**Gear on a wrist motor's shaft; 40 a year**
- Drives a spur wheel of module 1.5 with 70 teeth, 20 degree pressure angle, 12 mm wide. The shafts are 73.5 mm apart.
- Motor shaft: 12 mm, with an 18 mm long seat up to a shoulder and a 4 × 4 × 16 key. A screw and washer on the shaft's end keep the gear on.
- Both gears start in the plane of the shoulder.
- Torque: 16 N·m lasting, 27 N·m at the motor's peak, in both directions. The wrist moves slowly, at 15 degrees a second.
- A cover leaves 30 mm radius round the shaft. Greased, and sheltered from rain.

The centre distance settles the tooth count: 2 × 73.5 / 1.5 = 98 teeth in all, less 70, leaves 28. The pitch circle is 42 mm and the outside 45 mm, well inside the cover.

The teeth are 12 mm wide, like the wheel's. At 16 N·m the tooth force is 16 / 0.021 = 762 N, and the bending stress 762 / (12 × 1.5 × 0.35) = 121 MPa. The peak brings about 204 MPa. C45 carries that bending without hardening, but not the pressure on the flanks: 190 × 2.5 × √(762 / (12 × 42) × 3.5 / 2.5) = 691 MPa, and about 900 MPa at the peak. Unhardened C45 stands about 500 MPa lastingly, and under 800 even for few turns, so in C45 the teeth would pit. The gear is therefore made of 42CrMo4, bought quenched and tempered to about 300 HB, which stands about 750 MPa lastingly and 1200 for few turns. It is cut as it comes, which saves correcting the bore afterwards. The wheel's flanks bear the same pressure, so its designer is asked to make it of the same steel, at the same 300 HB.

A 24 mm hub extends the gear to 18 mm, so that it fills the shaft's seat and gives the key its full length. The keyway lies under a tooth, where the rim is thickest: 11 mm remain between it and the root circle.

The blank is turned and its 12 mm bore reamed; then the keyway is broached and the teeth hobbed, thinned by 0.12 mm for backlash.

CAD program (FreeCAD, mm):

```python
"""Pitch pinion, of 42CrMo4 quenched and tempered to about 300 HB before it is cut."""

import math
import FreeCAD as App
import Part
from FreeCAD import Vector

GEAR_M = 1.5
PINION_Z = 28
GEAR_W = 12
GEAR_L = 18
KEY_PLAY = 0.05
GEAR_PLAY = 0.12
SIDES = (-1, 1)


def sin(degrees):
    return math.sin(math.radians(degrees))


def cos(degrees):
    return math.cos(math.radians(degrees))


def tan(degrees):
    return math.tan(math.radians(degrees))


def flank(m, teeth, backlash, r, side, turn=0):
    """The point at radius r on a 20 degree involute tooth that lies on +x."""
    pitch = m * teeth / 2
    roll = math.acos(min(pitch * cos(20) / r, 1))
    half = math.degrees((math.pi * m / 2 - backlash) / (2 * pitch) + tan(20) - math.radians(20) - math.tan(roll) + roll)
    return Vector(r * cos(turn + side * half), r * sin(turn + side * half), 0)


def involute_gear(m, teeth, backlash):
    """A spur gear's outline with a tooth on +x."""
    radii = [m * (teeth / 2 + k) for k in (-1.25, 0, 1)]
    edges = []
    for k in range(teeth):
        turn = k * 360 / teeth
        up, down = [[flank(m, teeth, backlash, r, side, turn) for r in radii[::-side]] for side in SIDES]
        following = flank(m, teeth, backlash, radii[0], -1, (k + 1) * 360 / teeth)
        edges += [
            Part.Arc(*up).toShape(),
            Part.LineSegment(up[-1], down[0]).toShape(),
            Part.Arc(*down).toShape(),
            Part.LineSegment(down[-1], following).toShape(),
        ]
    return Part.Face(Part.Wire(edges))


teeth = PINION_Z
bore = 12
key = 4
key_top = 7.8

gear = involute_gear(GEAR_M, teeth, GEAR_PLAY).extrude(Vector(0, 0, GEAR_W))
gear = gear.fuse(Part.makeCylinder(bore, GEAR_L)).removeSplitter()
gear = gear.cut(Part.makeCylinder(bore / 2, GEAR_L))
key_width = key + KEY_PLAY
gear = gear.cut(Part.makeBox(key_top, key_width, GEAR_L, Vector(0, -key_width / 2, 0)))

result = gear.removeSplitter()
Part.show(result)
```
